- Swinging arm and gearbox body for the left drive wheel of a 4 kg floor robot; 100,000 a year.
- Datum: wheel axle; z outboard, x to the tail, y up; mm. The tyre's middle is at z −11, its outboard face at z −1, its hub face at z −4.
- Pivot: steel pin 4 × 65 at (55, −11); it turns with the arm.
- Axle: 5 mm, in a 5 × 9 × 5 sintered bush from z −3 to 2.
- Gear pins: 2 × 18, starting at z 0.8, at (19.0, 2.8) and (36.2, 5.4); their gears start at z 7.3 and 2.6. Gear radii: 16.0 on the axle, 14.2 on the pins.
- Motor: 24.4 mm can on the inboard side at (53.4, 8.0), 6.4 mm boss, two M2.5 screws 17 apart.
- A cover closes the box at z 17 and holds the pins' other ends; three 2.2 × 8 countersunk thread-forming screws hold it.
- Load: 12.2 N at the tyre; 0.55 N m peak at the axle, whose gear has a pitch radius of 15.6.
- Hair and dust all round.

The peak torque puts 0.55 N m / 15.6 mm = 35 N on the last pair of teeth, and the shafts must stay in line under it. I mould the arm in PA6-GF30, which is stiff and holds pressed pins.

It is a closed tub, 17 mm deep with walls and floor of about 2 mm. Its outline follows the gears with about 1 mm to spare, which keeps hair out and the arm slim.

The pivot boss is 25 mm long. Its bore grips the pin over the middle 14 mm and is relieved to 4.4 mm at both ends. The axle's bush is pressed in from the gear side against a 0.8 mm shoulder, in a boss that reaches to z −3.8, just short of the wheel's hub.

Two pedestals set the height of the gears on the pins and hold the pins. Three 5.2 mm bosses take the cover's screws, and a rib ties the pivot to the motor's end. Beside a plain 2.4 mm rib the pivot boss would stand only 0.6 mm off the tub's wall, so the mould would need a steel edge that thin and 17 mm tall, which would soon break. The rib is therefore 4.7 mm wide and fills the narrow place: it reaches toward the axle to x 51.5, where the gap is 1.5 mm, and ends within the tub's wall.

CAD program (FreeCAD, mm):

```python
"""Left arm."""

import math

import FreeCAD as App
import Part
from FreeCAD import Vector

DRAFT, FINE = 1, 0.6  # degrees: usual draft, and on tall ribs and cores
THIN = 2
SIDES = (1, -1)  # the motor's two screws, above and below its axis


def polar(r, degrees, x=0, y=0):
    return x + r * math.cos(math.radians(degrees)), y + r * math.sin(math.radians(degrees))


def tan(degrees):
    return math.tan(math.radians(degrees))


PILOT_S = 1.75
BOSS_S = 5
WHEEL_D = 68
AXLE_Z = WHEEL_D / 2
PIVOT_Y = 55
PIVOT_Z = 23
ARM_SLOPE = 8.5
MODULE = 0.6
PINION = 12
CLUSTER = 46
OUTPUT = 52
STAGE, LAST_STAGE = MODULE * (PINION + CLUSTER) / 2, MODULE * (PINION + OUTPUT) / 2
ARM_SHAFTS = (0, LAST_STAGE, LAST_STAGE + STAGE, LAST_STAGE + 2 * STAGE)  # axle, two clusters, motor
ARM_LOBES = ((ARM_SHAFTS[0], 19), (ARM_SHAFTS[2], 17.2), (ARM_SHAFTS[3], 13.5))
ARM_DEPTH = 17
GEAR_LEVELS = (2.6, 7.3, 12)
GEAR_PIN = (0.8, 18)
INNER_BUSH = (5, 9, 5)
BUSH_Z = (-3, 15.2)
ARM_SCREWS = ((-14.5, 14.5), (21, -16), (63.5, 9.5))


def post(x, y, z0, z1, d, draft=DRAFT):
    """A round feature, d across at z0, that tapers toward z1."""
    base, axis, high = Vector(x, y, z0), Vector(0, 0, z1 - z0), abs(z1 - z0)
    if draft:
        return Part.makeCone(d / 2, d / 2 - high * tan(draft), high, base, axis)
    return Part.makeCylinder(d / 2, high, base, axis)


def pin(x, y, z0, z1, d):
    return post(x, y, z0, z1, d, 0)


def cored(x, y, mouth, bottom, d):
    """A hole that a tapered core pin leaves, d across at its mouth."""
    return post(x, y, mouth, bottom, d, FINE)


def bore(x, y, mouth, bottom, d, lead=0.3):
    """A seat without draft, with a lead-in at its mouth."""
    return ring([(0, mouth), (d / 2 + lead, mouth), (d / 2, mouth + math.copysign(lead, bottom - mouth)),
                 (d / 2, bottom), (0, bottom)]).translated(Vector(x, y, 0))


def ring(profile):
    """A profile (r, z) revolved about z."""
    points = [Vector(r, 0, z) for r, z in profile]
    face = Part.Face(Part.makePolygon(points + points[:1]))
    return face.revolve(Vector(0, 0, 0), Vector(0, 0, 1), 360)


def block(x0, x1, y0, y1, z0, z1, draft=DRAFT):
    """A rectangle, at size on z0, that tapers toward z1."""
    (x0, x1), (y0, y1) = sorted((x0, x1)), sorted((y0, y1))
    wires = []
    for z, inset in ((z0, 0), (z1, abs(z1 - z0) * tan(draft))):
        a, b, c, d = x0 + inset, x1 - inset, y0 + inset, y1 - inset
        wires.append(Part.makePolygon([Vector(a, c, z), Vector(b, c, z), Vector(b, d, z), Vector(a, d, z), Vector(a, c, z)]))
    return Part.makeLoft(wires, True, True)


def lobed(lobes, z, grow=0):
    """The outline round circles (x, r) on the x axis, at height z."""
    lobes = [(x, r + grow) for x, r in lobes]
    leans = [math.degrees(math.acos((a[1] - b[1]) / (b[0] - a[0]))) for a, b in zip(lobes, lobes[1:])]
    upper = []
    for k, lean in enumerate(leans):
        if k:
            upper.append((*polar(lobes[k][1], (leans[k - 1] + lean) / 2, lobes[k][0]), "arc"))
        upper += [polar(r, lean, x) for x, r in lobes[k:k + 2]]
    lower = [(u, -v, *rest) for u, v, *rest in upper]
    points = [*lower, (sum(lobes[-1]), 0, "arc"), *upper[::-1], (lobes[0][0] - lobes[0][1], 0, "arc")]
    edges = []
    for a, b, c in zip(points, points[1:] + points[:1], points[2:] + points[:2]):
        start, end = Vector(a[0], a[1], z), Vector(b[0], b[1], z)
        if b[-1] == "arc":
            edges.append(Part.Arc(start, end, Vector(c[0], c[1], z)).toShape())
        elif a[-1] != "arc":
            edges.append(Part.LineSegment(start, end).toShape())
    return Part.Wire(edges)


def raised(lobes, z0, z1, draft=DRAFT, grow=0):
    """A lobed outline, at size on z0, that tapers toward z1."""
    inset = abs(z1 - z0) * tan(draft)
    return Part.makeLoft([lobed(lobes, z0, grow), lobed(lobes, z1, grow - inset)], True, True)


def turned(solid):
    return solid.rotated(Vector(0, 0, 0), Vector(0, 0, 1), ARM_SLOPE)


ARM_PIVOT = (PIVOT_Y, PIVOT_Z - AXLE_Z)
ARM_AXES = [polar(x, ARM_SLOPE) for x in ARM_SHAFTS]
MOTOR_SCREW = 8.5


def make_left_arm():
    (px, py), (mx, my) = ARM_PIVOT, ARM_AXES[3]
    arm = turned(raised(ARM_LOBES, 0, ARM_DEPTH, FINE))
    arm = arm.cut(turned(raised(ARM_LOBES, ARM_DEPTH, THIN, FINE, -THIN)))
    arm = arm.multiFuse([post(x, y, 0, ARM_DEPTH, BOSS_S + 0.2, FINE) for x, y in ARM_SCREWS]).removeSplitter()
    arm = arm.multiFuse([
        post(px, py, 0, ARM_DEPTH, 8.4, FINE),
        post(px, py, 0, -8, 8.4, FINE),
        block(px - 3.5, px + 1.2, py + 2, my - 13, 0, ARM_DEPTH, FINE),  # the rib fills the gap where the mould's steel would be too thin
        post(0, 0, THIN, BUSH_Z[0] - 0.8, 13.2, FINE),
        post(*ARM_AXES[1], 1, GEAR_LEVELS[1] - 0.2, 5.2),
        pin(*ARM_AXES[2], 1, GEAR_LEVELS[0] - 0.2, 5.2),
    ]).removeSplitter()
    holes = [
        bore(0, 0, THIN, BUSH_Z[0], INNER_BUSH[1] - 0.08, 0.4),
        pin(0, 0, -5, 0, 5.8),
        cored(px, py, -8, -2.5, 4.4),
        cored(px, py, ARM_DEPTH, 11.5, 4.4),
        bore(px, py, 11.5, -8, 3.97, 0.15),
        pin(mx, my, 0, THIN, 6.6),
        *[bore(x, y, z - 0.2, GEAR_PIN[0], 1.98) for (x, y), z in zip(ARM_AXES[2:0:-1], GEAR_LEVELS)],
        *[pin(*polar(s * MOTOR_SCREW, ARM_SLOPE + 90, mx, my), 0, THIN, 2.8) for s in SIDES],
        *[cored(x, y, ARM_DEPTH, ARM_DEPTH - 8, PILOT_S) for x, y in ARM_SCREWS],
    ]
    for hole in holes:
        arm = arm.cut(hole)
    return arm.removeSplitter()


result = make_left_arm()
Part.show(result)
```
